- Lower half of the housing for a spring-wound line that a trolley's user holds.
- Datum: the direction arm's vertical pivot, at the line's height; y forward.
- Reel: 60 mm diameter, axis at x 25.4, y −67, underside at z −8. Its lower bearing (6 × 13 × 5) has its top at z −10.
- Six 12 × 5 mm magnets on a 40 mm circle under the reel, 1 mm from it.
- A ceramic eye, 6 mm diameter and 4 mm long, guides the line with its front at the pivot.
- The arm, 15 mm wide, reaches 26 mm out from the pivot at z 11 to 20.6; a 14 mm round stub on its front comes down to z 0.9. It must stop at 35 degrees each way.
- The upper half meets it at z 23 and carries the other reel bearing, which must line up.
- Room: y −115 to 20, down to z −25.
- The line pulls 2 N, with snatches of about 50 N.
- Rain and mud; 200 a year.

This half has to hold a bearing, six magnets, an eye and the arm's stops in fixed places, and 200 a year don't pay for a mould with so many features. Printed in PA12 powder it is one piece.

It is a tub of 96 × 126 mm, 42 mm high, with 2.5 mm walls. The magnets sit in 12.3 mm cups and stand 1 mm proud of them, so no plastic lies in the gap to the reel. A block near the front, under the arm's pivot, holds the eye. The front wall is notched, and the notch's flanks lie at 35 degrees, so the arm lands on a face and not on an edge.

Printing isn't accurate enough for a bearing. The seat is bored to 12.95 mm for a press fit, and two 3 mm dowel holes are finished in the same set-up, so the upper half lines up with it. Two 4 mm holes drain the floor. They don't reach the well under the bearing, 11 mm wide and 1.5 mm deep, where water that gets through the bearing would stay and rust it. So a third 4 mm hole, on the reel's axis, drains the well.

The model, in FreeCAD:

```python
"""Sensor base. A tub with the reel's lower seat, the cups of its magnets and the fixed eye; the flanks of its front notch stop the arm.
Origin on the ground under the trolley; the brief's datum lies at (0, 372, 177)."""

import math
import FreeCAD as App
import Part
from FreeCAD import Vector

SIDES = (-1, 1)  # left, right
GLUE = 0.1
ARM_Y = 372
LINE_Z = 177
LINE_D = 0.8
SWING = 35
DRUM_D = 50
DRUM_WIDTH = 12
REEL_FLANGE = 2
REEL_Y = 305
REEL_X = (DRUM_D + LINE_D) / 2
MAGNET, MAGNET_COUNT, MAGNET_PCD, MAGNET_GAP, MAGNET_BOSS = (12, 5), 6, 40, 1, 15.5  # north and south up in turn, under the aluminium reel
CASE = (96, 126)
CASE_AT = (16, 325)
CASE_R = 7
CASE_WALL = 2.5
CASE_Z = 158
SPLIT_Z = 200
CASE_SCREWS = [(CASE_AT[0] + sx * (CASE[0] / 2 - CASE_R), CASE_AT[1] + sy * (CASE[1] / 2 - CASE_R)) for sx in SIDES for sy in SIDES]
DRAINS = [(-20, 300), (45, 360), (REEL_X, REEL_Y)]  # the last one drains the well under the reel's bearing
PILOT_D = 2.3
SMALL_BEARING, SEAT_BOSS, SEAT_THROUGH = (6, 13, 5), 20, 11  # 686
SMALL_SEAT, LEAD_IN = SMALL_BEARING[1] - 0.05, 0.5
DOWELS, DOWEL, DOWEL_DEPTH, DOWEL_BOSS = [(-27, 325), (59, 355)], (3, 10), 6, 9
DOWEL_TIGHT = DOWEL[0] - 0.04
REEL_Z = 167
ARM_WIDTH = 15
EYE = (2, 6, 4)


def circle_of(d, count, start):
    return [(d / 2 * math.cos(a), d / 2 * math.sin(a)) for a in (math.radians(start + 360 * k / count) for k in range(count))]


def both_halves(half, at=(0, 0)):
    """The corners of a symmetric outline from those of its right half."""
    return [(at[0] + x, at[1] + y) for x, y in half + [(-x, y) for x, y in reversed(half)]]


def pane(size, at, z, height, grow=0):
    width, depth, radius = size[0] + 2 * grow, size[1] + 2 * grow, size[2] + grow
    box = Part.makeBox(width, depth, height, Vector(at[0] - width / 2, at[1] - depth / 2, z))
    return box.makeFillet(radius, [e for e in box.Edges if e.BoundBox.ZLength > height / 2])


def discs(d, points, z, height):
    return [Part.makeCylinder(d / 2, height, Vector(x, y, z)) for x, y in points]


REEL_AT, PIVOT = (REEL_X, REEL_Y), (0, ARM_Y)
MAGNET_POINTS = [(REEL_X + x, REEL_Y + y) for x, y in circle_of(MAGNET_PCD, MAGNET_COUNT, 30)]
MAGNET_Z = LINE_Z - DRUM_WIDTH / 2 - REEL_FLANGE - MAGNET_GAP - MAGNET[1]


def lead_in(at, z, way):
    """The chamfer at the mouth of a bearing seat that opens upward (1) or downward (-1)."""
    return Part.makeCone(SMALL_SEAT / 2 + LEAD_IN, SMALL_SEAT / 2 - LEAD_IN, 2 * LEAD_IN, Vector(*at, z), Vector(0, 0, -way))


height, floor = SPLIT_Z - CASE_Z, CASE_Z + CASE_WALL
swing = math.radians(SWING)
flank_line = [(t * math.sin(swing) + ARM_WIDTH / 2 * math.cos(swing), t * math.cos(swing) - ARM_WIDTH / 2 * math.sin(swing)) for t in (12, 30)]

part = pane((*CASE, CASE_R), CASE_AT, CASE_Z, height)
part = part.cut(pane((*CASE, CASE_R), CASE_AT, floor, height, -CASE_WALL))
part = part.fuse(discs(2 * CASE_R - 4, CASE_SCREWS, CASE_Z, height)).removeSplitter()
part = part.cut(discs(PILOT_D, CASE_SCREWS, SPLIT_Z - 10, 10))
part = part.fuse(discs(DOWEL_BOSS, DOWELS, CASE_Z, height)).removeSplitter()
part = part.cut(discs(DOWEL_TIGHT, DOWELS, SPLIT_Z - DOWEL_DEPTH - 2, DOWEL_DEPTH + 2))

corners = [Vector(x, y, LINE_Z) for x, y in both_halves(flank_line, PIVOT)]
notch = Part.Face(Part.makePolygon(corners + corners[:1])).extrude(Vector(0, 0, height))
part = part.cut(notch)

part = part.fuse(discs(SEAT_BOSS, [REEL_AT], CASE_Z, REEL_Z - CASE_Z)).removeSplitter()
part = part.cut(discs(SMALL_SEAT, [REEL_AT], REEL_Z - SMALL_BEARING[2], SMALL_BEARING[2]))
part = part.cut(lead_in(REEL_AT, REEL_Z, 1))
part = part.cut(discs(SEAT_THROUGH, [REEL_AT], floor, REEL_Z - floor))

part = part.fuse(discs(MAGNET_BOSS, MAGNET_POINTS, CASE_Z, REEL_Z - CASE_Z)).removeSplitter()
part = part.cut(discs(MAGNET[0] + 3 * GLUE, MAGNET_POINTS, MAGNET_Z, MAGNET[1]))

part = part.fuse(pane((ARM_WIDTH, 2 * EYE[2], 1), (0, ARM_Y - EYE[2]), floor, LINE_Z + EYE[1] - floor)).removeSplitter()
part = part.cut(Part.makeCylinder(EYE[1] / 2 - 1, 2 * EYE[2], Vector(0, ARM_Y, LINE_Z), Vector(0, -1, 0)))
part = part.cut(Part.makeCylinder((EYE[1] + GLUE) / 2, EYE[2], Vector(0, ARM_Y, LINE_Z), Vector(0, -1, 0)))

part = part.cut(discs(4, DRAINS, CASE_Z, CASE_WALL))

result = part.removeSplitter()
Part.show(result)
```
